A plasma torch must break away when it hits something, and find its place again. It rides on a disc that magnets hold to a steel arm; design the disc.

Datum: the torch's axis and the disc's underside, which lies 2 mm above the arm. Three 90° cones stand up from the arm on a circle of 108, at 100°, 220° and 340°; they are 8 across at the height of the disc's underside. The torch barrel is 35 mm. Its clamp stands on the disc, on two M6 screws at (-23, ±13), and a sensing wire passes at (0, 26).

Use three pot magnets, 20 by 6 with an M4 thread, which pull 45 N each across 0.5 mm. Three shielded M12 x 1 inductive switches with 4 mm range must notice a tilt in any direction. The tip is 126 below the cones, and the disc carries 5 kg. It must hold at 11 N sideways and let go by 100 N. 24 a year.

The switches must see the steel arm and the magnets must pull only on it, so the disc is aluminium. It is round, so it is turned from bar, 120 by 15, and everything else is cut from below in one go.

The conical seats are 8 across, which leaves 2 mm to the rim. Each magnet sits close inside a cone, on a circle of 86, so a slightly tilted disc is drawn back. The pockets are 4.5 deep: a 6 mm magnet then stands out by 1.5 and keeps its 0.5 gap.

Tipping over the edge between two cones has a lever of 27. Magnets and weight together resist (135 + 49) × 27 / 126 = 39 N. Over a single cone it is 79 N. Both lie between 11 and 100.

The switches stand on a circle of 94, at 0°, 120° and 240°, each on the other side of a cone from its magnet. Each has a relief of 18 by 2, which keeps the disc's metal behind its sensing face. The bore is 36, and the clamp's threads use the full 15.

The part in CadQuery (millimetres):

```python
"""Holder disc."""

import math
import cadquery as cq

TORCH_D = 35
DISC_D = 120
DISC_T = 15
DISC_GAP = 2
CONE_PCD, CONE_ANGLE, MAGNET_PCD, MAGNET_ANGLE, TOUCH_PCD = 108, 100, 86, 85, 94
CONE_SEAT = 8
MAGNET = (20, 6)
MAGNET_GAP = 0.5
TOUCH_RELIEF = (18, 2)  # diameter and depth: it keeps the disc's metal behind each switch's face
CLAMP_SCREWS = [(-23, -13), (-23, 13)]
SENSE_WIRE = (0, 26)  # way of the wire by which the torch's shield senses the plate
CLEAR = {3: 3.4, 4: 4.5, 5: 5.5, 6: 6.6, 8: 9, 10: 11, 12: 13.5}
DOWN = (0, 0, -1)


def circle_of(count, pcd, start=0, about=(0, 0)):
    turns = [math.radians(start + 360 * k / count) for k in range(count)]
    return [(about[0] + pcd / 2 * math.cos(a), about[1] + pcd / 2 * math.sin(a)) for a in turns]


MAGNETS, CONES = circle_of(3, MAGNET_PCD, MAGNET_ANGLE), circle_of(3, CONE_PCD, CONE_ANGLE)
TOUCH_SWITCHES = circle_of(3, TOUCH_PCD)  # in series: one of them lifts whichever way the disc tilts
MAGNET_POCKET = (MAGNET[0] + 0.25, MAGNET[1] + MAGNET_GAP - DISC_GAP)

# seen from below, y runs the other way
underside = cq.Workplane(cq.Plane(origin=(0, 0, 0), xDir=(1, 0, 0), normal=DOWN))

result = (
    cq.Workplane("XY")
    .circle(DISC_D / 2)
    .circle((TORCH_D + 1) / 2)
    .extrude(DISC_T)
    .pushPoints(MAGNETS)
    .circle(MAGNET_POCKET[0] / 2)
    .cutBlind(MAGNET_POCKET[1])
    .pushPoints(MAGNETS)
    .circle(CLEAR[4] / 2)
    .cutThruAll()
    .pushPoints(CLAMP_SCREWS)
    .circle(6 / 2)
    .cutThruAll()
    .pushPoints([SENSE_WIRE])
    .circle(CLEAR[6] / 2)
    .cutThruAll()
    .pushPoints(TOUCH_SWITCHES)
    .circle(12 / 2)  # M12 x 1
    .cutThruAll()
    .pushPoints(TOUCH_SWITCHES)
    .circle(TOUCH_RELIEF[0] / 2)
    .cutBlind(TOUCH_RELIEF[1])
    .copyWorkplane(underside)
    .pushPoints([(x, -y) for x, y in CONES])
    .cskHole(2 * 2.1, CONE_SEAT, 90)
)
```
